- One of two arms that hold a drone's camera ball; this one carries the ball's free pivot.
- Datum: the ball's centre, x to the left, y aft, z up. The pivot is the x axis.
- The ball's flat end is at x −35 and turns.
- Bearing seat: a metal sleeve 26 mm outside, from x −36.5 to −42.5. The bearing's inner ring and the ball's journal turn inside it.
- Behind the ball, a bridge has its front face at y 61. Its screws come from behind at x −43, z ±10, in seats 6.4 mm wide and 2.2 deep; the upper seat is a slot.
- A 2 mm cable leaves the pivot and must reach the bridge at x −51, z 0.
- Room outward: to x −58.
- Load: about 20 N at the pivot in a hard landing. Sun and rain. 60 a year.

A closed, curved cable way inside a small arm can't be drilled, so the cheek is printed from nylon powder. The load is only 20 N, and PA12 carries it easily. It is painted outside, as bare nylon turns brittle in the sun.

The inner face is at x −36, 1 mm clear of the turning ball. The outside continues the ball as a slice of a sphere of 58 mm radius, cut flat at x −55, and an arm 32 mm high runs back to the bridge.

The sleeve's bore is 26.2 mm, which leaves room for the bond. Behind it an 18 mm recess, 1 mm deep, keeps the turning inner ring and journal off the nylon.

The cable way is 4.5 mm wide and bends at a radius of 7.5 mm, so the cable can twist freely as the ball tilts. It leaves 1.75 mm of wall outside.

Two round pilots, 6.2 mm across and 2 high, stand in the bridge's seats and set the cheek's place. Each has a 2.2 mm hole for a thread-forming screw.

The model, in FreeCAD:

```python
"""Bearing cheek."""

import FreeCAD as App
import Part
from FreeCAD import Vector

SLIP = 0.1  # round the bonded sleeve and the pilots
BALL_R = 58
FACE_Y = -49
PIVOT = (10, 22, 6)
PIVOT_X = 36.5
PIVOT_SLEEVES = (8, 26)
YOKE_X = (36, 55)
YOKE_Y = (61, 74)
YOKE_H = 32
YOKE_SCREW = (43, 10)
DUCT_D = 4.5
DUCT_R = 7.5
DUCT_X = 51
PILOT = 2.2
HEAD_ROOM = 6.4

X = Vector(1, 0, 0)
Y = Vector(0, 1, 0)
Z = Vector(0, 0, 1)


def slab(x, y, z=(-2000, 2000)):
    """A box between those limits."""
    return Part.makeBox(*(abs(b - a) for a, b in (x, y, z)), Vector(min(x), min(y), min(z)))


def drum(x0, x1):
    # the sphere's seam is turned to +y, where the yoke covers it
    ball = Part.makeSphere(BALL_R, Vector(0, 0, 0), X).rotated(Vector(0, 0, 0), X, -90)
    return ball.common(slab((x0, x1), (FACE_Y, 100)))


def duct(x, y):
    """The bend out of the pivot's floor and the straight run up to y."""
    start = Vector(DUCT_R - x, 0, 0)
    mouth = Part.Face(Part.Wire(Part.makeCircle(DUCT_D / 2, start, -X)))
    bend = mouth.revolve(start + Y * DUCT_R, -Z, 90)
    run = Part.makeCylinder(DUCT_D / 2, y - DUCT_R, Vector(-x, DUCT_R, 0), Y)
    return [bend, run]


def cheek(side):
    x0, x1 = (side * x for x in YOKE_X)
    ends = [(side * YOKE_SCREW[0], z) for z in (-YOKE_SCREW[1], YOKE_SCREW[1])]
    blank = slab((x0, x1), (0, YOKE_Y[0]), (-YOKE_H / 2, YOKE_H / 2))
    upright = [e for e in blank.Edges if abs(e.tangentAt(e.FirstParameter).y) > 0.99]
    blank = blank.makeFillet(2, upright)
    blank = blank.fuse(drum(x0, x1)).removeSplitter()
    pilots = [Part.makeCylinder(HEAD_ROOM / 2 - SLIP, 2, Vector(x, YOKE_Y[0], z), Y) for x, z in ends]
    blank = blank.fuse(pilots).removeSplitter()
    holes = [Part.makeCylinder(PILOT / 2, 14, Vector(x, YOKE_Y[0] + 2, z), -Y) for x, z in ends]
    return blank.cut(holes)


part = cheek(-1)

sleeve_r = PIVOT_SLEEVES[1] / 2 + SLIP
part = part.cut(Part.makeCylinder(sleeve_r, PIVOT_X + PIVOT[2], Vector(0, 0, 0), -X))
rim = [
    e for e in part.Edges
    if isinstance(e.Curve, Part.Circle)
    and abs(e.Curve.Radius - sleeve_r) < 0.01
    and abs(e.Curve.Center.x + YOKE_X[0]) < 0.01
]
part = part.makeChamfer(0.4, rim)
part = part.cut(Part.makeCylinder((PIVOT[1] - 4) / 2, PIVOT_X + PIVOT[2] + 1, Vector(0, 0, 0), -X))
part = part.cut(duct(DUCT_X, YOKE_Y[1]))

result = part.removeSplitter()
Part.show(result)
```
